- The cap on a drone's propeller hub. It hides the fixing and locks it; fingers must pull it off and push it on.
- Sizes from the hub's top face, which is 14.5 mm across.
- Beneath it sits a twist collar, 4.5 mm high, with six ribs 10.9 mm across. It must not turn back in flight.
- The collar has two opposite slots, 1.3 mm wide, open at the top, floor at 1.8 mm. They stand 25° from a cross pin whose ends reach radius 4 at heights of 1.9 to 3.1 mm.
- Inside the collar: a 6 mm spigot to 4.1 mm, and a 3 mm shaft to 5.5 mm.
- Turns at up to 5,000 rpm, in view, outdoors.
- Yearly need: 160,000.

The cap has to be the lock, so that the collar can't work loose in flight. Two keys inside, 1.1 mm wide, reach in to radius 3.17, just clear of the spigot. They ride on the collar's rim until they find the slots. On a collar turned home they then stand beside the pin, which can't move back. A collar not turned at all also lets the cap seat, so the twist must be checked first.

The bore is 10.7 mm, so the collar's ribs hold it by friction, with a small chamfer to start it. The outside begins at the hub's 14.5 mm and closes in a smooth nose 15.5 mm high, which gives fingers enough to pull on.

It is hollow, about 1.5 mm thick at the tip, to keep weight off the shaft's end. It is moulded in a plating grade of ABS and chromed. Keys and bore draw straight down, so the mould needs no slide.

CAD program (build123d, mm):

```python
"""Spinner. Its keys ride on the collar's rim until they find the slots; only then does it go on to the ribs.
They stand behind the cross pin, so that the collar can't twist back."""

import math
from build123d import *

DRAFT = 1
COLLAR_D = 10.7
COLLAR_H = 4.5
KEY_R = 3.17
KEY_W = 1.1
KEY_Z = 2.1
KEY_ANGLE = -25
SPINNER = [(7.25, 0), (6.7, 4.5), (5.3, 9), (3.3, 12.8), (0, 15.5)]  # radius, height
SPINNER_ROOM = [(4.1, 8.6), (2.4, 12), (0, 14)]


def slope(degrees):
    return math.tan(math.radians(degrees))


def pad(x, y, w, l, root, tip, draft=DRAFT, r=0.0):
    """A rib, pocket or slot, w by l at its tip and wider towards its root."""
    grow = abs(tip - root) * slope(draft)
    with BuildPart() as shape:
        for z, more in ((root, grow), (tip, 0)):
            with BuildSketch(Plane((x, y, z))):
                if r:
                    RectangleRounded(w + 2 * more, l + 2 * more, r + more)
                else:
                    Rectangle(w + 2 * more, l + 2 * more)
        loft(ruled=True)
    return shape.part.solid()


def prism(plane, outline, half):
    """An outline on a plane, extruded to both sides."""
    with BuildPart() as shape:
        with BuildSketch(plane):
            with BuildLine():
                Polyline(*outline, close=True)
            make_face()
        extrude(amount=half, both=True)
    return shape.part.solid()


seat = COLLAR_D / 2
key = prism(Plane.XZ, [(KEY_R, KEY_Z), (seat + 0.5, KEY_Z), (seat + 0.5, COLLAR_H + 0.3), (seat - 0.7, 9), (KEY_R - 0.18, 12)], KEY_W)
with BuildPart() as spinner:
    with BuildSketch(Plane.XZ):
        with BuildLine():
            Spline(*SPINNER, tangents=[(-0.06, 1), (-1, 0.25)])
            Line(SPINNER[-1], SPINNER_ROOM[-1])
            Spline((seat - 0.05, COLLAR_H + 0.1), *SPINNER_ROOM)
            Polyline((seat - 0.05, COLLAR_H + 0.1), (seat, 2.9), (seat, 0.4), (seat + 0.3, 0), SPINNER[0])
        make_face()
    revolve(axis=Axis.Z)
    with PolarLocations(0, 2, KEY_ANGLE):
        add(key & pad(0, 0, 2 * COLLAR_D, KEY_W, SPINNER[-1][1], KEY_Z))

result = spinner.part
```
